We need a stem that carries thrust through a bellows to a valve's closing tip, sliding 1.8 mm and never turning. Datum is its foot face, where the tip's holder shoulders up.

- The holder has an M5 stud 6.5 mm long, tightened to 1.4 N m after the bellows is on. The bellows must not feel it.
- The 316L bellows is 12 mm outside and 8 mm inside. Its lower edge is joined gas-tight to the stem 1 mm above datum; its upper ring reaches 21.8 mm.
- A rotating 6 mm ball, centred 30.6 mm up, pushes down with 2,400 N.
- Two 2 mm cross pins, 3.2 mm either side of the axis, lift the stem; with the ball loaded, their tops are at 26.9 mm.
- The cup round the top has a 7.8 mm bore.

Gas at 69 bar is outside the bellows, air inside. Yearly need: 5,000.

The foot is welded to 316L bellows and stands in the gas, so the stem is turned from cold-drawn 316L bar.

The flange thins to a 12 mm lip, 0.4 mm thick, that melts evenly with the bellows' edge. A 7.95 mm spigot centres the bellows. Above it the 7.6 mm shank runs clear inside the folds. The M5 hole is blind, to keep gas out of the air side.

316L is soft, so the ball gets a seat of its own radius, 1 mm deep: 2,400 N / 15.7 mm² = 153 MPa. Grease eases the ball's rubbing.

The lifting groove's 4.2 mm neck clears the pins by 0.1 mm and carries 2,400 / 13.9 mm² = 173 MPa, against the cold-drawn bar's 310 MPa yield; annealed 316L, with some 170 MPa, would not do. Each pin bears along 4 mm of the head's flat underside.

Two flats 6 mm apart, just below the groove and above the end ring, take the spanner, so the bellows feels none of the stud's torque. In use it is the welded bellows that keeps the stem from turning, so it does take the rub of the greased ball.

The part in OpenSCAD (millimetres):

```openscad
// Stem.

$fn = 96;
eps = 0.01;

STUD_D = 5;  // M5
STUD_P = 0.8;
CONE = 118;  // drill point
POINT = 1 / tan(CONE / 2);
BREAK = 0.3;  // broken edges
BELLOWS_D = 12;
BELLOWS_BORE = 8;

// weld lip and register for the bellows
STEM_FOOT_D = 10.4;
STEM_FLANGE_T = 1;
STEM_LIP_T = 0.4;
SPIGOT_D = BELLOWS_BORE - 0.05;
SPIGOT_L = 1;

STEM_D = 7.6;
STEM_L = 28.6;
STEM_AF = 6;
STEM_FLAT_L = 2.3;
STEM_THREAD_L = 8.5;
STEM_HOLE_L = 10.2;
STEM_CORE = STUD_D - STUD_P;

// the pins lift on the head's flat underside
STEM_HEAD_T = 1.4;
GROOVE_D = 4.2;
GROOVE_W = 2.7;

// the ball lies in a seat of its own radius
BALL_D = 6;
BALL_SUNK = 1;

GROOVE_TOP = STEM_L - STEM_HEAD_T;
GROOVE_FOOT = GROOVE_TOP - GROOVE_W;
BALL_Z = STEM_L - BALL_SUNK + BALL_D / 2;

lip = STEM_FLANGE_T - STEM_LIP_T;
spigot = STEM_FLANGE_T + SPIGOT_L;

// Half section of a round piece, from [diameter, height] corners.
module half(steps) {
    polygon([for (s = steps) [s[0] / 2, s[1]]]);
}

module section() {
    difference() {
        half([
            [STUD_D + 2 * BREAK, 0],
            [STEM_FOOT_D, 0],
            [STEM_FOOT_D, lip],
            [BELLOWS_D, lip],
            [BELLOWS_D, STEM_FLANGE_T],
            [SPIGOT_D, STEM_FLANGE_T],
            [SPIGOT_D, spigot],
            [STEM_D, spigot + BREAK],
            [STEM_D, GROOVE_FOOT],
            [GROOVE_D, GROOVE_FOOT],
            [GROOVE_D, GROOVE_TOP],
            [STEM_D, GROOVE_TOP],
            [STEM_D, STEM_L - BREAK],
            [STEM_D - 2 * BREAK, STEM_L],
            [0, STEM_L],
            [0, STEM_HOLE_L + STEM_CORE / 2 * POINT],
            [STEM_CORE, STEM_HOLE_L],
            [STEM_CORE, STEM_THREAD_L],
            [STUD_D, STEM_THREAD_L],
            [STUD_D, BREAK]
        ]);
        // seat for the ball
        translate([0, BALL_Z])
            circle(d = BALL_D);
    }
}

module stem() {
    difference() {
        rotate_extrude()
            section();
        // spanner flats, open to the groove
        for (side = [-1, 1])
            translate([-STEM_D / 2, side * STEM_AF - STEM_AF / 2, GROOVE_FOOT - STEM_FLAT_L])
                cube([STEM_D, STEM_AF, STEM_FLAT_L + eps]);
    }
}

stem();
```
